Design the pinion that turns the waist of a palletizing robot. All heights are measured down from the motor's flange.

The motor's shaft is ø24 and 55 long, with an 8 mm key and an M8 thread in its end. The mating gear has 86 teeth of module 2.5, lies 61 to 83 below the flange, and its axis is 135 away. A ball bearing 6008 (40 × 68 × 15) is available at 38 to 53, in a bore of the turntable. Below it the pinion runs in a ø72 pocket whose floor is at 88.

Peak motor torque is about 39 N m, reversing at every cycle, in grease. A plant fitter must be able to lift the pinion out together with the motor. 300 a year.

The centre distance fixes the teeth: 2 × 135 / 2.5 - 86 = 22. At a pitch radius of 27.5 mm the peak tooth force is 39 / 0.0275 = 1.4 kN. It acts 72 below the flange, beyond the end of the shaft, so the motor's own bearings should not carry it alone. The hub therefore runs up through the 6008, which sits against a collar and is kept by a circlip.

The collar is ø48, just inside the 48.75 root circle, so the hob runs out freely. The teeth are 26 wide and overlap the gear by 2 on each side.

A web closes the bore. An M8 screw from below draws it against the shaft's end, and its head is sunk 9 deep to clear the pocket's floor. The keyway ends in a ø32 relief, which gives the slotting tool room.

The blank is turned, hobbed and slotted from 16MnCr5. The teeth are case-hardened against wear, and bore and bearing seat are ground in one chucking so that they run true.

The model, in CadQuery:

```python
"""Waist pinion. A bearing beside its teeth takes their force, and a screw draws its web against the end of the motor's shaft.

Z points up to the motor, from 0 at the pinion's lower face, 85 below the motor's flange. GEAR_UNDER and WAIST_MOTOR_SEAT, the gear's lower face and the flange, are heights above the robot's floor.
"""

import math
import cadquery as cq

GEAR_MODULE = 2.5
PINION_TEETH = 22
GEAR_WIDTH = 22
GEAR_UNDER = 262
WAIST_MOTOR_SEAT = 345
PINION_BEARING = (40, 68, 15)
CLEAR = {8: 9}
COUNTERBORE = {8: 15}
MOTOR_SHAFT_D, MOTOR_SHAFT, MOTOR_KEY = 24, 55, 8


def polar(r, angle):
    return (r * math.cos(math.radians(angle)), r * math.sin(math.radians(angle)))


PINION_UNDER, PINION_WIDE, PINION_LONG, PINION_COLLAR, PINION_SEAT = GEAR_UNDER - 2, GEAR_WIDTH + 4, 58, 48, 32  # its bearing stands on the collar, at the seat's height
PINION_WEB, PINION_RELIEF = WAIST_MOTOR_SEAT - MOTOR_SHAFT - PINION_UNDER, (32, 4)  # the bore's floor, and the relief in which the keyway ends
PINION_FIT, CIRCLIP = 0.01, (37.5, 1.85, 1.75)  # k5; DIN 471 40: groove, its width, the ring's thickness
KEY_HEIGHT, BACKLASH = {8: 7}, 0.1


def gear_teeth(teeth):
    """An involute spur gear's outline, with a tooth on +x."""
    pitch = GEAR_MODULE * teeth / 2
    base, root, tip = pitch * math.cos(math.radians(20)), pitch - 1.25 * GEAR_MODULE, pitch + GEAR_MODULE

    def involute(r):
        return math.tan(math.acos(base / r)) - math.acos(base / r)

    def half(r):
        return math.degrees((math.pi * GEAR_MODULE / 2 - BACKLASH) / (2 * pitch) + involute(pitch) - involute(max(r, base)))

    middle = (base + tip) / 2
    gear = cq.Workplane("XY").moveTo(*polar(root, -half(root)))
    for k in range(teeth):
        a = 360 * k / teeth
        if k:
            gear = gear.lineTo(*polar(root, a - half(root)))
        gear = (
            gear.lineTo(*polar(base, a - half(base)))
            .threePointArc(polar(middle, a - half(middle)), polar(tip, a - half(tip)))
            .lineTo(*polar(tip, a + half(tip)))
            .threePointArc(polar(middle, a + half(middle)), polar(base, a + half(base)))
            .lineTo(*polar(root, a + half(root)))
        )
    return gear.close()


def keyway_top():
    return MOTOR_SHAFT_D / 2 + KEY_HEIGHT[MOTOR_KEY] / 2 - 0.2


def pinion_hub():
    """From the teeth up: the collar, the bearing's seat, the circlip's groove, and the relieved end."""
    d, _, wide = PINION_BEARING
    collar, journal, end, groove, clip = PINION_COLLAR / 2, (d + PINION_FIT) / 2, d / 2 - 0.1, CIRCLIP[0] / 2, PINION_SEAT + wide
    return [(collar, PINION_WIDE), (collar, PINION_SEAT), (journal, PINION_SEAT), (journal, clip), (groove, clip), (groove, clip + CIRCLIP[1]), (end, clip + CIRCLIP[1]), (end, PINION_LONG - 1), (end - 1, PINION_LONG)]


def turned(*corners):
    """The profile (r, z) turned about Z."""
    return cq.Workplane("XZ").polyline(corners).close().revolve(360, (0, 0, 0), (0, 1, 0))


relief, wide = PINION_RELIEF
shaft, lead = MOTOR_SHAFT_D / 2, 0.5

bore = turned(
    (0, PINION_LONG + 1),
    (shaft + lead, PINION_LONG + 1),
    (shaft + lead, PINION_LONG),
    (shaft, PINION_LONG - lead),
    (shaft, PINION_WEB + wide),
    (relief / 2, PINION_WEB + wide),
    (relief / 2, PINION_WEB),
    (0, PINION_WEB),
)
keyway = cq.Workplane("XY", origin=(0, 0, PINION_WEB + 1)).box(
    keyway_top(), MOTOR_KEY, PINION_LONG - PINION_WEB, centered=(False, True, False)
)

pinion = (
    gear_teeth(PINION_TEETH)
    .extrude(PINION_WIDE)
    .union(turned((0, PINION_WIDE), *pinion_hub(), (0, PINION_LONG)))
    .cut(bore)
    .cut(keyway)
    .faces("<Z")
    .workplane(origin=(0, 0, 0))
    .cboreHole(CLEAR[8], COUNTERBORE[8], 9, PINION_WEB + 1)
)

result = pinion
```
